- Leads the wrist's cables through a hollow, grease-filled robot reducer and keeps the grease out of them.
- Datum: the reducer's output face. The sleeve turns with it, ±180° at up to 273°/s.
- Output: 34 mm bore, four M4 threads on a 48 mm circle. An O-ring groove round the bore reaches out to 41.6 mm and needs a cover.
- Inward, the sleeve passes a gear with a 30 mm bore that turns faster.
- A fixed lip seal for a 28 mm shaft grips it from 86 to 93 mm inside. The gear case ends at 97 mm.
- Cables: two of 7 mm and two of 6 mm.
- Outward, a 66 mm bore surrounds it.
- 300 a year.

Between a 30 mm gear bore and four cables there is little room for a wall. The seal fixes the outside at 28 mm, which clears the gear by 1 mm all round. A 23 mm bore leaves a 2.5 mm wall and takes the four cables side by side.

The sleeve is turned from C45, because the lip needs a hard, smooth track: the seal's stretch is hardened and ground. It reaches 106 mm inward, so it ends 9 mm beyond the gear case and cables leave it clear of the seal. The last 4 mm taper by 1.4 mm in radius, to open the lip without cutting it.

A 58 mm flange, 4 mm thick, covers the O-ring groove and takes the four M4 screws inside the 66 mm bore. A 6 mm long pilot in the 34 mm bore centres the sleeve, so the track runs true.

CAD program (OpenSCAD, mm):

```openscad
// Cable sleeve.

$fn = 96;

LEAD = 0.8;  // lead-in chamfer of pilots and seats
PLAY = 0.04;  // comes off a pilot's diameter
CLEAR_M4 = 4.5;
eps = 0.01;

J4_GEAR_OUT_Z = 52;
J4_GEAR_BORE = 34;
J4_SEAT_X = 245;
CASE_L = 45;
SLEEVE_D = 28;
SLEEVE_BORE = 23;
SLEEVE_END = 236;
SLEEVE_FLANGE = [58, 4];  // diameter, thickness
SLEEVE_BOLT_CIRCLE = 48;
SLEEVE_BOLT_COUNT = 4;

// Places its children on a bolt circle.
module ring(d, count, start = 0) {
    for (k = [0 : count - 1])
        rotate([0, 0, start + 360 * k / count])
            translate([d / 2, 0, 0])
                children();
}

TUBE_PILOT_H = 6;
SLEEVE_NOSE = [1.4, 4];

// A cable tube: z = 0 is the flange's seat on the carrier, and the tube runs through the seal at its far end.
module tube(d, bore, length, flange, pilot, nose) {
    r = d / 2;
    p = (pilot - PLAY) / 2;
    i = bore / 2;
    rotate_extrude()
        polygon([
            [i + 1, -flange[1]],
            [flange[0] / 2, -flange[1]],
            [flange[0] / 2, 0],
            [p, 0],
            [p, TUBE_PILOT_H - LEAD],
            [p - LEAD, TUBE_PILOT_H],
            [r, TUBE_PILOT_H],
            [r, length - nose[1]],
            [r - nose[0], length],
            [i + 0.5, length],
            [i, length - 0.5],
            [i, 1 - flange[1]]
        ]);
}

J4_OUT_X = J4_SEAT_X + CASE_L + J4_GEAR_OUT_Z;

difference() {
    tube(SLEEVE_D, SLEEVE_BORE, J4_OUT_X - SLEEVE_END, SLEEVE_FLANGE, J4_GEAR_BORE, SLEEVE_NOSE);
    ring(SLEEVE_BOLT_CIRCLE, SLEEVE_BOLT_COUNT)
        translate([0, 0, -SLEEVE_FLANGE[1] - eps])
            cylinder(d = CLEAR_M4, h = SLEEVE_FLANGE[1] + 2 * eps);
}
```
